Grit that the roller misses should be stopped right behind it and held there until the roller throws it into the suction port. This calls for a wiper across the full opening.

Take the floor point under the roller's axis as zero, y rearward. The roller's axis is 21.3 mm high and its radius is 21.7. The wiper is held in a groove in the ABS guard: y 20.7 to 22.7 (1.94 mm wide), open downward at 6.8 mm above the floor, 3.4 deep and 182 long between closed ends.

The robot moves forward at 0.3 m/s over hard floor and short rugs, meets sills and damp patches, and must not scratch. The wiper must not touch the roller or drag on flat floor. Annual quantity 60,000.

The section is the same along its whole length, so the lip is cut from extruded profile and needs no mould of its own. NBR is soft, doesn't scratch and stands damp. Whether it gives way at sills depends on the blade's lean.

The foot is 2.0 mm wide for a groove of 1.94, so it holds while the adhesive sets. A length of 181.8 leaves 0.1 mm at each end.

Below the groove the blade trails: it leans about 12° rearward, away from the roller. Its tip stops the grit, but not within the roller's reach: the tip's front edge is 30.8 mm from the roller's axis, 9.1 mm outside its radius, so the roller can't throw fine grit up from there, as it should, and only the suction air is left to take it. It thins from about 1.9 mm at the root to 0.9 near the tip, so it bends mostly near the floor. The tip ends 0.2 mm above the floor: low enough for grit, without steady drag. The nearest point to the roller is at the root, 3.6 mm away.

The blade trails because of sills and rugs. Leaning 37° forward, it would stop the grit 4.9 mm outside the roller's radius, nearer but still out of reach, and sills and rugs would push its tip rearward and so downward: after 0.3 mm it would meet the floor, and upright it would reach 1.0 mm below it, so it would jam instead of giving way. The trailing tip has its front corner at y 22.5, 0.2 mm above the floor, and its rear corner at y 23.4, 0.5 mm above it. A push from the front lifts it. When the robot backs up, a push from behind swings it through upright, where it is still 0.15 mm above the floor. Grit stops about 9 mm outside the roller's radius, so the trailing blade alone doesn't bring it to the roller. For that the robot must back up 20 mm at the end of each lane: grit left at y 22.5 then lies at y 2.5, and the roller meets the floor as far back as y 4.1. Whether the air picks it up before that has to be tried on a sample.

The model, in FreeCAD:

```python
"""Guard lip. An extruded rubber scraper, its foot pressed and bonded into a groove behind the opening; its section lies in y and z.

z = 0 is the floor; y = 0 lies 43.5 mm ahead of the roller's axis, so y here is 43.5 more than in the brief."""

import FreeCAD as App
import Part
from FreeCAD import Vector

OPENING = (-88, 94, 24, 63)
Z_MOUTH = 6.8
LIP_FOOT, Z_LIP_FOOT, LIP_PLAY = (64.2, 66.2), 10.2, 0.1  # the groove that holds the scraper, and its room at each end
LIP_SECTION = [(LIP_FOOT[1], Z_LIP_FOOT), (LIP_FOOT[0], Z_LIP_FOOT), (LIP_FOOT[0], Z_MOUTH - 0.4), (66, 0.2), (66.9, 0.5), (LIP_FOOT[1], Z_MOUTH - 0.6)]  # the blade trails, so that a sill lifts its tip


def along(section, x0, x1):
    """An outline in y and z, drawn from x0 to x1."""
    points = [Vector(x0, y, z) for y, z in section]
    face = Part.Face(Part.makePolygon([*points, points[0]]))
    return face.extrude(Vector(x1 - x0, 0, 0))


lip = along(LIP_SECTION, OPENING[0] + LIP_PLAY, OPENING[1] - LIP_PLAY)

result = lip
Part.show(result)
```
